This part hangs a stiff corner panel, 1.5 mm thick, on the 6 mm rod frame of a folding ball hopper. The panel's edge runs parallel to the rod, 8 mm from its axis, and the part is fixed to the panel's face. The panel must be able to turn right over about the rod. Some of the rods are bare for 62 mm; the others are bare for 89 mm, and there the part also slides up to 24 mm along the rod while the hopper folds. A hand tugging at the corner may pull with 50 N. Sun, grit and damp balls are normal. With eight in every hopper, 80,000 a year are needed.

A moulded clip would need its own hinge and would knock against the rod as the hopper folds flat. A loop of cloth bends, slides and folds by itself. I make it from 1 mm fabric, 56 mm wide: that fits the 62 mm of bare rod, and with 24 mm of sliding it takes 80 of the 89 mm on the others. The 50 N then comes to less than 1 N per millimetre of seam.

Round the rod the loop has an inside radius of 3.8 mm, 0.8 mm more than the rod, so it turns and slides freely. Both plies leave the rod at the same angle, and the panel can go over to either side. They meet and run on to 22 mm from the rod's axis, which laps the panel by 14 mm. One row of stitches there closes the loop and holds the panel.

The fabric is woven from polyester, which stands sun and damp. Cutting by laser melts its edges shut, so they don't fray and need no hem.

The part in FreeCAD (millimetres):

```python
"""Corner loop."""

import math
import FreeCAD as App
import Part
from FreeCAD import Vector

CLOTH = 1
PLY_GAP = 0.1
LOOP_W = 56
LOOP_L = 22
LOOP_R = 3.8
LOOP_SPLAY = 45


def polar(r, angle, x=0.0, y=0.0):
    return x + r * math.cos(math.radians(angle)), y + r * math.sin(math.radians(angle))


def loop_sheet():
    """Its two plies part alike round the rod, whose axis runs along x at y = 0, z = 1.05, so the panel can turn right over. One row of stitches closes it and holds it to the panel."""
    half, (c, s) = LOOP_W / 2, polar(1, LOOP_SPLAY)
    run = (LOOP_R * c - 2 * CLOTH * (1 - c) - PLY_GAP / 2) / s
    meet = (LOOP_R + 2 * CLOTH) * s + run * c
    rod_z = CLOTH + PLY_GAP / 2
    low_z, high_z = -CLOTH, 2 * rod_z + CLOTH  # axes of the two small bends

    def point(r, angle, y, z):
        return Vector(-half, *polar(r, angle, y, z))

    def skin(bend_r, loop_r):
        """One side of the cloth, from the end of the lower ply round the rod to the end of the upper ply."""
        low = [point(bend_r, 90 - k * LOOP_SPLAY, -meet, low_z) for k in (0, 0.5, 1)]
        loop = [point(loop_r, angle, 0, rod_z) for angle in (270 - LOOP_SPLAY, 0, 90 + LOOP_SPLAY)]
        high = [point(bend_r, 270 + k * LOOP_SPLAY, -meet, high_z) for k in (1, 0.5, 0)]
        first = Vector(-half, -LOOP_L, low_z + bend_r)
        last = Vector(-half, -LOOP_L, high_z - bend_r)
        edges = [
            Part.LineSegment(first, low[0]).toShape(),
            Part.Arc(*low).toShape(),
            Part.LineSegment(low[2], loop[0]).toShape(),
            Part.Arc(*loop).toShape(),
            Part.LineSegment(loop[2], high[0]).toShape(),
            Part.Arc(*high).toShape(),
            Part.LineSegment(high[2], last).toShape(),
        ]
        return edges, first, last

    outer, outer_first, outer_last = skin(CLOTH, LOOP_R + CLOTH)
    inner, inner_first, inner_last = skin(2 * CLOTH, LOOP_R)
    ends = [
        Part.LineSegment(outer_first, inner_first).toShape(),
        Part.LineSegment(outer_last, inner_last).toShape(),
    ]
    profile = Part.Wire(Part.sortEdges(outer + inner + ends)[0])
    return Part.Face(profile).extrude(Vector(LOOP_W, 0, 0))


result = loop_sheet()
Part.show(result)
```
